The body of a wafer probe head carries thin silicon nitride plates on both faces, while 352 wires bow sideways between them.

Datum: centre of the lower face.
- Hold the plates 7.5 to 8.5 mm apart, parallel, from -55 to 180 °C, without scrubbing them as it warms.
- Wires stand within ±6.3 mm and bow up to 0.9 mm; assembly pins of 1.0 mm reach in at (±7, ±7).
- M2 screws enter from both faces on the same axes, radius 16.8, 14.5° and every 90°: 3.45 mm deep from above, up to 3.35 from below, about 300 N each.
- Four 2.5 mm dowels, fixed here, at radius 16.2 on the axes, standing out of both faces.
- M1.6 cap screws, heads 3.0 mm across, go in from above at radius 17.4, 30° and every 90°, and must sink below the upper face.
- Handling fork: radial M2 screws 3 mm up, at 51.7° and every 90°; a peg that fits a 2 mm hole at 277°. Neither may open into the wires' space.
- Radius 20 at most; no shed particles; 300 a year.

Because the plates are clamped hard, a spacer that outgrows them scrubs. Stainless steel would do so by about 35 µm at the screws over 160 K, so I use Invar, which grows about as little as silicon nitride and still takes threads.

It is 7.6 mm high. Opposing screws share one through thread, and 3.45 + 3.35 = 6.8 mm leaves 0.8 mm between their ends. The cavity is 22 mm square, clear of the bowed wires and the pins, with 5.5 mm corner radii that a stout cutter can mill.

Dowel bores are 2.48 mm for a press fit. They are reamed after stress relief, so their positions stay true, and both faces are then ground parallel. Counterbores, 3.2 mm across and 3 deep, sink the cap screws. The fork's holes in the rim are blind, which keeps chips and screw ends away from the wires. Polishing finishes the part, so that it sheds little.

CAD program (OpenSCAD, mm):

```openscad
// Spacer.

$fn = 96;
eps = 0.01;

RIM_R = 20;
FLAT = 15.7;
FAR_FLAT = 19.5;
CLEAR = 21;

// corners: x, y, fillet radius
SCALLOP = [[-CLEAR, -FLAT, 0], [-7.4, -FLAT, 1], [-5.6, -14.4, 2]];
NEAR_LOBE = [[-2.7, -17.3, 1.6], [-2.7, -CLEAR, 0], [FLAT, -CLEAR, 0]];
RIGHT_LOBE = [[FLAT, -4, 1.6], [17.6, -3.2, 2], [CLEAR, 0.2, 0]];
FAR_LOBE = [[CLEAR, FLAT, 0], [4.3, FLAT, 1.6], [0.5, FAR_FLAT, 2]];
LEFT_LOBE = concat([[-FLAT, FAR_FLAT, 0]], [for (c = RIGHT_LOBE) [-c[0], -c[1], c[2]]]);
NEAR_LOBE_R = 1.5;
FLAT_BLEND_R = 2;

// groove that shows which way round the head goes
INDEX_R = 2.4;
INDEX_DEPTH = 0.5;
INDEX_ANGLE = 129.5;

SPACER_T = 7.6;
SCREW_R = 16.8;
SCREW_ANGLE = 14.5;
SCREW_D = 2;
DOWEL_R = 16.2;
DOWEL_D = 2.5;
DOWEL_BORE = DOWEL_D - 0.02;  // press fit
MOUNT_R = 17.4;
MOUNT_ANGLE = 30;
MOUNT_D = 1.8;  // for the card's four ISO 4762 M1.6 screws
MOUNT_SEAT_DEPTH = 3;
MOUNT_SEAT_D = 3.2;
CAVITY = 22;  // room for the beams to bow
CAVITY_R = 5.5;
SIDE_Z = 3;
SIDE_ANGLE = 51.7;
SIDE_CORE_D = 1.6;  // blind, M2 for a handling fork
SIDE_DEPTH = 4.5;
SIDE_THREAD_L = 3;
PEG_HOLE_D = 2;
PEG_HOLE_MOUTH = 2.4;
PEG_HOLE_ANGLE = 277;
PEG_HOLE_DEPTH = 1.8;  // blind, for the peg that keys the fork

function unit(v) = v / norm(v);
function xy(c) = [c[0], c[1]];

// Points of the arc of radius r that rounds corner p between its neighbours a and b.
function corner_arc(a, p, b, r, steps = 16) =
    let (
        u = unit(a - p),
        v = unit(b - p),
        half = acos(u * v) / 2,
        centre = p + unit(u + v) * r / sin(half),
        start = p + u * r / tan(half) - centre,
        from = atan2(start[1], start[0]),
        sweep = -sign(cross(u, v)) * (180 - 2 * half)
    )
    [for (i = [0 : steps]) centre + r * [cos(from + sweep * i / steps), sin(from + sweep * i / steps)]];

module four(r, angle) {
    for (k = [0 : 3])
        rotate(angle + 90 * k)
            translate([r, 0])
                children();
}

module rounded(corners) {
    n = len(corners);
    polygon([
        for (i = [0 : n - 1])
            let (p = xy(corners[i]), r = corners[i][2])
            each r > 0
                ? corner_arc(xy(corners[(i + n - 1) % n]), p, xy(corners[(i + 1) % n]), r)
                : [p]
    ]);
}

// Cutter that rounds the corner where the flat y = flat runs out to the rim at +x.
module rim_blend(flat, r) {
    centre = [sqrt(pow(RIM_R - r, 2) - pow(flat - r, 2)), flat - r];
    up = [0, 2 * r];
    out = 2 * r * unit(centre);
    difference() {
        polygon([centre, centre + out, centre + out + up, centre + up]);
        translate(centre)
            circle(r);
    }
}

module disc_within(corners) {
    difference() {
        intersection() {
            circle(RIM_R, $fn = 192);
            rounded(corners);
        }
        for (k = [0 : 3])
            rotate(90 * k)
                rim_blend(FLAT, FLAT_BLEND_R);
        rotate(INDEX_ANGLE)
            translate([RIM_R + INDEX_R - INDEX_DEPTH, 0])
                circle(INDEX_R);
    }
}

module outline() {
    difference() {
        disc_within(concat(SCALLOP, NEAR_LOBE, RIGHT_LOBE, FAR_LOBE, LEFT_LOBE));
        mirror([1, 1])
            rim_blend(-NEAR_LOBE[0][0], NEAR_LOBE_R);
    }
}

// A place on the spacer's rim, z pointing outward.
module on_rim(angle) {
    rotate(angle)
        translate([RIM_R, 0, SIDE_Z])
            rotate([0, 90, 0])
                children();
}

module side_hole() {
    translate([0, 0, -SIDE_DEPTH])
        cylinder(d = SIDE_CORE_D, h = SIDE_DEPTH);
    translate([0, 0, -SIDE_THREAD_L])
        cylinder(d = SCREW_D, h = SIDE_THREAD_L + 1);
}

module peg_hole() {
    chamfer = (PEG_HOLE_MOUTH - PEG_HOLE_D) / 2;
    rotate_extrude()
        polygon([
            [0, -PEG_HOLE_DEPTH],
            [PEG_HOLE_D / 2, -PEG_HOLE_DEPTH],
            [PEG_HOLE_D / 2, -chamfer],
            [PEG_HOLE_MOUTH / 2, 0],
            [PEG_HOLE_MOUTH / 2, 1],
            [0, 1]
        ]);
}

difference() {
    linear_extrude(SPACER_T)
        difference() {
            outline();
            offset(r = CAVITY_R)
                square(CAVITY - 2 * CAVITY_R, center = true);
            four(DOWEL_R, 0)
                circle(d = DOWEL_BORE);
            // M2 through: a plate screw from above, a clamp screw from below
            four(SCREW_R, SCREW_ANGLE)
                circle(d = SCREW_D);
            four(MOUNT_R, MOUNT_ANGLE)
                circle(d = MOUNT_D);
        }
    translate([0, 0, SPACER_T - MOUNT_SEAT_DEPTH])
        four(MOUNT_R, MOUNT_ANGLE)
            cylinder(d = MOUNT_SEAT_D, h = MOUNT_SEAT_DEPTH + eps);
    for (k = [0 : 3])
        on_rim(SIDE_ANGLE + 90 * k)
            side_hole();
    on_rim(PEG_HOLE_ANGLE)
        peg_hole();
}
```
